Job: hold both bearings of an upright countershaft on the lid of a gear case, so that the lid alone sets its gear centres.

Heights count from the lid's top face, radii from the shaft.
- Lid: 25 mm thick, 112 mm bore with a 1 mm chamfer at the top, four M10 threads on radius 70 at 45°.
- Bearings: two sealed 6211 (55 x 100 x 21). The lower fills -8 to 13, the upper 80 to 101. The upper one locates the shaft and carries its weight; the lower must be free to move as the shaft warms.
- Upper bearing and shaft go in from opposite ends.

The shaft turns at 96 rpm. A gear below the lid loads the lower bearing with 10 kN sideways and the upper with 4.4 kN the other way; peaks are half as much again. Greasy, dry surroundings. Up to 120 mm above the lid, nothing else comes within 85 mm of the axis; over that a gear wheel turns. We build 60 a year.

Everything here is round about one axis, so I turn it from S235 hollow bar.

- A pilot of 111.93 mm fits the lid's 112 mm bore and reaches 8 mm into it. The lower seat is cut in the same set-up as the pilot, since that bearing takes the 10 kN.
- The upper seat is 99.99 mm and grips its bearing, which rests on a shoulder at 80 mm. That shoulder carries the shaft's weight.
- The lower seat is 100.02 mm, a sliding fit, and open below: a warming shaft grows down from the upper bearing and takes the ring along. The 0.5 mm of room above the ring keeps it off the shoulder.
- Between the seats the bore is 88 mm, which makes both shoulders.
- The outside is 116 mm, so 8 mm of wall is left round the upper bearing.
- The flange is 160 mm across and 15 mm thick, with four 11 mm holes on radius 70. Their screw heads clear the body by 4 mm.

CAD program (build123d, mm):

```python
"""Pedestal. The upper bearing carries the countershaft; the lower one floats."""

from math import cos, radians, sin
from build123d import *

LEAD_IN = 1
SHOULDER_R = 0.8
SNUG = 0.01
PILOT_PLAY = 0.07
SLIDING = 0.02
END_FLOAT = 0.5
CASE_Z = 341
CASE_H = 164
LID_Z, LID_T = CASE_Z + CASE_H, 25
BED_Z = LID_Z + LID_T
FOOT_BEARING_Z = 522
PEDESTAL_PILOT_D = 112
COUNTER_BEARING_Z = 610
PEDESTAL_BOLTS = (70, 4, 45)
PEDESTAL_T = 15
THREAD = {3: (3.4, 5.5, 2.5, 5.5, 2, 0.5), 4: (4.5, 7, 3, 7, 2.8, 0.7), 5: (5.5, 8.5, 4, 8, 3.5, 0.8), 6: (6.6, 10, 5, 10, 4, 1),
          8: (9, 13, 6, 13, 5.3, 1.25), 10: (11, 16, 8, 16, 6.4, 1.5), 12: (13.5, 18, 10, 18, 7.5, 1.75), 16: (17.5, 24, 14, 24, 10, 2),
          20: (22, 30, 17, 30, 12.5, 2.5), 24: (26, 36, 19, 36, 15, 3)}
BEARINGS = {"32932": (160, 220, 38, 188), "61918": (90, 125, 18, 104), "61909": (45, 68, 12, 53),
            "6211": (55, 100, 21, 69.4), "6203": (17, 40, 12, 24.4), "22206": (30, 62, 20, 42)}
CUT = Mode.SUBTRACT
CENTRE = [(0, 0)]


def polar(r, angle):
    return r * cos(radians(angle)), r * sin(radians(angle))


def circle_of(r, count, first=0, about=(0, 0)):
    return [(about[0] + x, about[1] + y) for x, y in (polar(r, first + 360 * k / count) for k in range(count))]


def boss(d, z0, z1, at=CENTRE, plane=Plane.XY, bore=0, mode=Mode.ADD):
    with BuildSketch(plane.offset(z0)) as sketch:
        with Locations(*at):
            Circle(d / 2)
            if bore:
                Circle(bore / 2, mode=CUT)
    extrude(sketch.sketch, z1 - z0, dir=plane.z_dir, mode=mode)


def drill(d, z0, z1, at=CENTRE, plane=Plane.XY):
    boss(d, z0, z1, at, plane, mode=CUT)


def clear(m, z0, z1, at=CENTRE, plane=Plane.XY, seat=None):
    """Clearance holes for screws of size m; counterbored from the level seat to z1."""
    drill(THREAD[m][0], z0, z1, at, plane)
    if seat is not None:
        drill(THREAD[m][1] + 2, seat, z1, at, plane)


def outline(points, plane=Plane.XY):
    """A closed sketch; a third number rounds that corner."""
    with BuildSketch(plane) as sketch:
        Polygon(*[p[:2] for p in points], align=None)
        for p in points:
            if len(p) == 3:
                fillet(sketch.vertices().sort_by_distance((p[0], p[1], 0))[0], p[2])
    return sketch.sketch


def turned(points, mode=Mode.ADD):
    """Revolves a half section of (radius, z) about z."""
    revolve(outline(points, Plane.XZ), Axis.Z, mode=mode)


def contour(z0, *steps, datum=0):
    """The line of a shaft or bore in steps of (diameter, up to z); small steps are ramps."""
    points = [(steps[0][0] / 2, z0 - datum)]
    for (d, z), (following, _) in zip(steps, steps[1:]):
        ramp = 1 if abs(d - following) <= 3 else 0
        points += [(d / 2, z - datum - ramp), (following / 2, z - datum + ramp)]
    return points + [(steps[-1][0] / 2, steps[-1][1] - datum)]


def lathed(outside, inside=0, lead=LEAD_IN):
    """A turned piece between two contours, or round a plain bore: square edges get a lead-in, square shoulders a radius."""
    if not isinstance(inside, list):
        inside = [(inside / 2, outside[0][1]), (inside / 2, outside[-1][1])]
    loop, points = outside + inside[::-1], []
    for before, p, after in zip(loop[-1:] + loop, loop, loop[1:] + loop[:1]):
        corner = Vector(*p[:2])
        back, on = Vector(*before[:2]) - corner, Vector(*after[:2]) - corner
        room = min(back.length, on.length)
        if len(p) == 3 or p[0] == 0 or abs(back.dot(on)) > 1e-6:
            points.append(p)
        elif on.cross(back).Z > 0:
            size = lead if room >= 4 * lead else lead / 2
            points += [tuple(corner + side.normalized() * size)[:2] for side in (back, on)]
        else:
            points.append((*p, SHOULDER_R))
    turned(points)


foot, seat, (outside, width) = FOOT_BEARING_Z - BED_Z, COUNTER_BEARING_Z - BED_Z, BEARINGS["6211"][1:3]
with BuildPart() as part:
    lathed(contour(foot, (PEDESTAL_PILOT_D - PILOT_PLAY, 0), (160, PEDESTAL_T), (116, seat + width)),
           contour(foot, (outside + SLIDING, foot + width + END_FLOAT), (88, seat), (outside - SNUG, seat + width)))
    clear(10, 0, PEDESTAL_T, circle_of(*PEDESTAL_BOLTS))

result = part.part
```
